- Job: holds the emergency stop button of a small indoor robot upright above its top plate, and keeps fingers off the terminals from behind.
- Datum: the plate's upper face, on the button's axis; x sideways, y rearward.
- Plate: M4 threads at x ±41.5, y ±19. It ends at x ±50 and y +33, and nothing may stand past it.
- Button: 22 mm thread with a 29.5 mm collar above the panel and a 29 mm nut below. Its contacts reach 47 mm below the panel's upper face and measure 38 x 20 mm. The leads leave forward along the plate.
- Load: a 200 N slap straight down on the button.
- Dry rooms; 100 a year.

The button needs a raised panel with 47 mm of depth under it. I fold one from 2 mm 5052 sheet: laser cutting and bending need no tool at 100 a year.

The panel stands 56 mm above the plate, which leaves 9 mm under the contacts. Two legs, 64 mm apart over their outsides, carry it. Their feet turn outward, so all four screws can be reached from above, and they end at x ±49, inside the plate's edge.

The slap enters through the collar. Each leg takes 100 N, on average about 23 mm from where the collar presses, or 2.3 N·m. Beside the 22.3 mm hole 31.7 mm of sheet remains, which gives about 109 MPa against a yield of 193 MPa.

A flap folded down at the rear covers the terminals and stops 1 mm above the plate. The front stays open for the leads.

The model, in OpenSCAD:

```openscad
// Stop console.

$fn = 96;

SIDES = [1, -1];  // left, right
SHEET = 2;
BEND_RADIUS = 2;
FOOT_L = 17;  // a hat section's foot, and its screw, from the leg
FOOT_HOLE = 9.5;
CLEAR_M4 = 4.5;  // ISO 273 medium
CONSOLE = [64, 54, 56];
CONSOLE_SCREW_Y = 19;
CONSOLE_GAP = 1;
STOP_HOLE = 22.3;
FOOT_CORNER = 3;
FLAP_CORNER = 2;

wide = CONSOLE[0];
long = CONSOLE[1];
high = CONSOLE[2];
back = BEND_RADIUS + SHEET;  // from a folded corner, taken as sharp, to where its bend begins
reach = wide / 2;
foot_end = reach + FOOT_L;
eps = 0.01;

function arc(centre, r, from, to, n = $fn / 4) =
    [for (i = [0:n]) let (a = from + (to - from) * i / n)
        centre + r * [cos(a), sin(a)]];

module rounded(size, r) {
    offset(r = r) offset(delta = -r) square(size, center = true);
}

// Half of the hat section: top, leg and a foot turned outward.
module half_hat() {
    top_bend = [reach - back, high - back];
    foot_bend = [reach - SHEET + back, back];
    polygon(concat(
        [[-eps, high]],
        arc(top_bend, back, 90, 0),
        arc(foot_bend, BEND_RADIUS, 180, 270),
        [[foot_end, SHEET], [foot_end, 0]],
        arc(foot_bend, back, 270, 180),
        arc(top_bend, BEND_RADIUS, 0, 90),
        [[-eps, high - SHEET]]
    ));
}

// The hat section from above, with its holes.
module hat_plan() {
    difference() {
        rounded([2 * foot_end, long], FOOT_CORNER);
        circle(d = STOP_HOLE);
        for (s = SIDES, e = SIDES)
            translate([s * (reach - SHEET + FOOT_HOLE + SHEET), e * CONSOLE_SCREW_Y])
                circle(d = CLEAR_M4);
    }
}

module hat() {
    intersection() {
        rotate([90, 0, 0])
            linear_extrude(long + 2, center = true) {
                half_hat();
                mirror([1, 0]) half_hat();
            }
        translate([0, 0, -1])
            linear_extrude(high + 2) hat_plan();
    }
}

module flap() {  // it covers the terminals
    bend = [long / 2, high - back];
    flap_wide = wide - 2 * back;
    outline_high = high + FLAP_CORNER;  // its upper corners stay clear of the sheet
    intersection() {
        rotate([90, 0, 90])
            linear_extrude(flap_wide + 2, center = true)
                polygon(concat(
                    [[long / 2 - 1, high]],
                    arc(bend, back, 90, 0),
                    [[long / 2 + back, 0], [long / 2 + BEND_RADIUS, 0]],
                    arc(bend, BEND_RADIUS, 0, 90),
                    [[long / 2 - 1, high - SHEET]]
                ));
        rotate([90, 0, 0])
            linear_extrude(2 * long, center = true)
                translate([0, CONSOLE_GAP + outline_high / 2])
                    rounded([flap_wide, outline_high], FLAP_CORNER);
    }
}

union() {
    hat();
    flap();
}
```
